The bed plates of a tile cutter float on coil springs, each standing round an M8 screw. Design the piece that surrounds the screw and sets the plate's travel.

The screw clamps it between the plate's underside and a lock nut with a 17.9 mm flange. The frame is 2 mm sheet with a 13 mm hole at each mount. With the plate up, its underside is 14 mm above the sheet and the nut's flange touches the sheet from below. Pressed down, the plate must sink 3.5 mm and then stop firmly, with up to 1,100 N on one mount. The spring stands on the sheet, 15.8 mm inside. Site dust and damp get in. Twenty go into each cutter, 80,000 a year.

The length is fixed: 14 mm of gap plus 2 mm of sheet makes 16 mm. What is left to choose is the step that ends the travel.

A neck 12.5 mm across slides in the 13 mm hole. It is 5.5 mm long, the sheet plus the 3.5 mm of sink. Above it the sleeve widens to 15 mm, which passes inside the spring with 0.4 mm a side and lands on the sheet's edge. The ring of contact is 44 mm², so 1,100 N presses with 25 MPa. The 8.4 mm bore clears the M8 screw.

At 80,000 a year this is a cold-heading job, in C10C wire with the bore pierced. A plain stepped shape without undercuts suits it. Zinc plating keeps off rust and adds too little to jam the neck.

The model, in CadQuery:

```python
"""Sleeve. Its neck slides in the base; its shoulder ends the bed's travel."""

import cadquery as cq

SHEET = 2
BASE_TOP = 48
BED_Z = 68
PLATE_T = 6
SINK = 3.5
SLEEVE_D = 15
SLEEVE_NECK = 12.5
SLEEVE_BORE = 8.4
SPRING_L = BED_Z - PLATE_T - BASE_TOP

sleeve = (
    cq.Workplane("XY")
    .circle(SLEEVE_NECK / 2)
    .extrude(SHEET + SINK)
    .faces(">Z")
    .workplane()
    .circle(SLEEVE_D / 2)
    .extrude(SPRING_L - SINK)
    .faces(">Z")
    .workplane()
    .hole(SLEEVE_BORE)
)

result = sleeve
```
